This arm carries a delivery robot's drive wheel in front and a caster behind, and rocks between them. Measure from the floor under the drive axle, in the arm's middle plane.

- Pivot: 100 behind, 85 up. A 20 mm cross shaft in two bought bushes, 23 outside, 20 long plus 1.5 flange, between cheeks 59.4 apart.
- Axle: 85 up, 20 mm, with level flats 16 apart, from 25 outboard to 27 inboard. A 50 x 50 steel cap, with 6.6 holes at 30 x 36, closes it from below.
- Caster: plate top 100 up, centred 167 behind, holes 48 square.
- Above: a rubber spring's tip, 120 up and 164 behind, wants 2 mm of squeeze. Buffer tips hang 130 up, 46 and 186 behind.

A sill taken at speed may bend the tail with 230 N m at the caster's seat. Left and right sides, 3,000 a year.

Hub, axle clamp and caster pad lie along one web, which suits a casting. At 3,000 a year a gravity die in A356 pays, and parting it on the middle plane makes the arm symmetrical, so one die serves left and right.

The spring fixes the back at 122 mm up, 8 mm under the buffers. The hub is 56 long: with two flanges that makes 59 mm, leaving 0.4 mm of end play. It is cored, then bored 23 for the bushes.

The axle's upper flat bears in a milled slot 20.1 wide. The arm's lower face stops 0.3 mm above the lower flat, so the cap clamps the axle and not the arm.

At the caster's seat the web is 24 thick and 22 high. Alone it sees 230,000/1,936 = 119 MPa, against a yield of about 200 in A356-T6. As cast, A356 yields near 100 and the web alone would bend, so the castings must be heat-treated to T6 before they are machined. The pad, 66 wide, runs on toward the hub as a heel, and the milled root has a 3 mm radius, because this corner is in tension.

The model, in CadQuery:

```python
"""Rocker arm."""

import cadquery as cq

WHEEL_D = 170
AXLE_D, AXLE_FLATS = 20, 16
ROCKER_X, ROCKER_TOP, WEB_T, WEB_MARGIN = 135, 122, 24, 4
CAST_DRAFT, CAST_FILLET, CAST_STOCK = 2, 3, 2
PIVOT, HUB_D, HUB_L, LEAD_IN = (100, WHEEL_D / 2), 36, 56, 0.5
BUSH_D = 23
CLAMP_W, CLAMP_HALF, CLAMP_TOP, PAD_W = 50, 27, 105, 66
PAD_HEEL, SEAT_R = 12, 3  # the caster's pad runs on past its seat toward the hub, as a heel; the seats have round roots
AXLE_CAP, CAP_SCREW, CAP_THREAD, CAP_GAP = (CLAMP_W, 50, 10), (15, 18), 12, 0.3
AXLE_BOTTOM = (WHEEL_D - AXLE_FLATS) / 2
REAR_CASTER = (75, 24, 100, 20, 24)
REAR_SWIVEL = (ROCKER_X, 167)
CASTER_RIM = 7
PITCH = {3: 0.5, 4: 0.7, 5: 0.8, 6: 1, 8: 1.25}
TAP_DRILL = {3: 2.5, 4: 3.3, 5: 4.2, 6: 5, 8: 6.8}
FAR = 400


def four(x, y):
    return [(x, y), (-x, y), (-x, -y), (x, -y)]


def moved(points, dx=0, dy=0):
    return [(x + dx, y + dy) for x, y in points]


def block(x0, x1, y0, y1, z0, z1):
    return cq.Workplane("XY", origin=(x0, y0, z0)).box(x1 - x0, y1 - y0, z1 - z0, centered=False)


def rounded_outline(corners):
    """A sketch within corners (x, y, radius)."""
    points = [c[:2] for c in corners]
    sketch = cq.Sketch().polygon(points + points[:1])
    for x, y, r in corners:
        if r:
            sketch = sketch.reset().vertices(cq.selectors.NearestToPointSelector((x, y, 0))).fillet(r)
    return sketch.reset()


def drills(z, points, d, depth):
    """Holes that enter at height z and run up, or down if depth is negative."""
    return cq.Workplane("XY", origin=(0, 0, z)).pushPoints(points).circle(d / 2).extrude(depth)


def tapped(z, points, m, depth):
    """Blind tapped holes, drilled three pitches deeper."""
    return drills(z, points, m, depth).union(drills(z, points, TAP_DRILL[m], depth + 3 * PITCH[m]))


AXLE_SLOT, CLAMP_FACE = AXLE_D + 0.1, AXLE_BOTTOM + CAP_GAP
PAD_FACE, PAD_YS = REAR_CASTER[2], (REAR_SWIVEL[1] - PAD_W / 2, REAR_SWIVEL[1] + PAD_W / 2)
PAD_SCREWS = moved(four(REAR_CASTER[4], REAR_CASTER[4]), 0, REAR_SWIVEL[1])
ROCKER_SEATS = [(-CLAMP_HALF - WEB_MARGIN - SEAT_R, AXLE_CAP[1] / 2 + SEAT_R, CLAMP_FACE, SEAT_R), (-AXLE_SLOT / 2, AXLE_SLOT / 2, AXLE_BOTTOM + AXLE_FLATS, 0),
                (REAR_SWIVEL[1] - REAR_CASTER[4] - CASTER_RIM - SEAT_R, PAD_YS[1] + WEB_MARGIN + SEAT_R, PAD_FACE, SEAT_R)]


def rocker_web():
    """The web runs round clamp, hub and pad, as (y, z)."""
    front, back, r = -CLAMP_HALF - WEB_MARGIN, PAD_YS[1] + WEB_MARGIN, HUB_D / 2 + WEB_MARGIN
    clamp, pad, low = CLAMP_FACE - CAST_STOCK - WEB_MARGIN, PAD_FACE - CAST_STOCK - WEB_MARGIN, PIVOT[1] - r
    return rounded_outline([(front, ROCKER_TOP, 7), (front, clamp, 7), (CLAMP_HALF + 3, clamp, 10), (PIVOT[0] - r, low, r), (PIVOT[0] + 0.55 * r, low, r),
                            (PAD_YS[0] - 6, pad, 8), (back, pad, 7), (back, ROCKER_TOP, 7)])


def lug(u0, u1, z0, z1):
    return rounded_outline([(u0, z0, 3), (u1, z0, 3), (u1, z1, 3), (u0, z1, 3)])


def drafted(outline, width):
    """Half of a web or lug, drafted from the parting plane."""
    return cq.Workplane("YZ").placeSketch(outline).extrude(width / 2, taper=CAST_DRAFT)


def rocker_casting():
    """Parted on its middle plane and drafted both ways, so that one casting serves both sides."""
    hub = cq.Workplane("YZ").moveTo(*PIVOT).circle(HUB_D / 2).extrude(HUB_L / 2 + CAST_STOCK, taper=CAST_DRAFT)
    casting = (
        drafted(rocker_web(), WEB_T)
        .union(hub)
        .union(drafted(lug(-CLAMP_HALF, CLAMP_HALF, CLAMP_FACE - CAST_STOCK, CLAMP_TOP), CLAMP_W))
        .union(drafted(lug(PAD_YS[0] - PAD_HEEL, PAD_YS[1], PAD_FACE - CAST_STOCK, ROCKER_TOP - WEB_MARGIN), PAD_W))
        .mirror("YZ", union=True)
    )
    cheeks = casting.faces("|X").vals()
    roots = [edge for cheek in cheeks for wire in cheek.innerWires() for edge in wire.Edges()]
    return casting.newObject(roots).fillet(CAST_FILLET)


def make_rocker_arm():
    """Sits on the axle's upper flat; the cap clamps the lower one."""
    rocker = rocker_casting()
    for y0, y1, z, r in ROCKER_SEATS:
        seat = rounded_outline([(y0, 0, 0), (y1, 0, 0), (y1, z, r), (y0, z, r)])
        rocker = rocker.cut(cq.Workplane("YZ").placeSketch(seat).extrude(PAD_W, both=True))
    for s in (1, -1):
        rocker = rocker.cut(block(*sorted((s * HUB_L / 2, s * FAR)), -FAR, PIVOT[0] + HUB_D / 2 + WEB_MARGIN, 0, FAR))
    rocker = rocker.cut(cq.Workplane("YZ", origin=(-HUB_L / 2, *PIVOT)).circle(BUSH_D / 2).extrude(HUB_L))
    rocker = (
        rocker.edges("%CIRCLE")
        .filter(lambda e: abs(e.radius() - BUSH_D / 2) < 0.01)
        .chamfer(LEAD_IN)
    )
    rocker = rocker.cut(tapped(CLAMP_FACE, four(*CAP_SCREW), 6, CAP_THREAD))
    return rocker.cut(drills(ROCKER_TOP, PAD_SCREWS, 6, PAD_FACE - ROCKER_TOP))


result = make_rocker_arm()
```
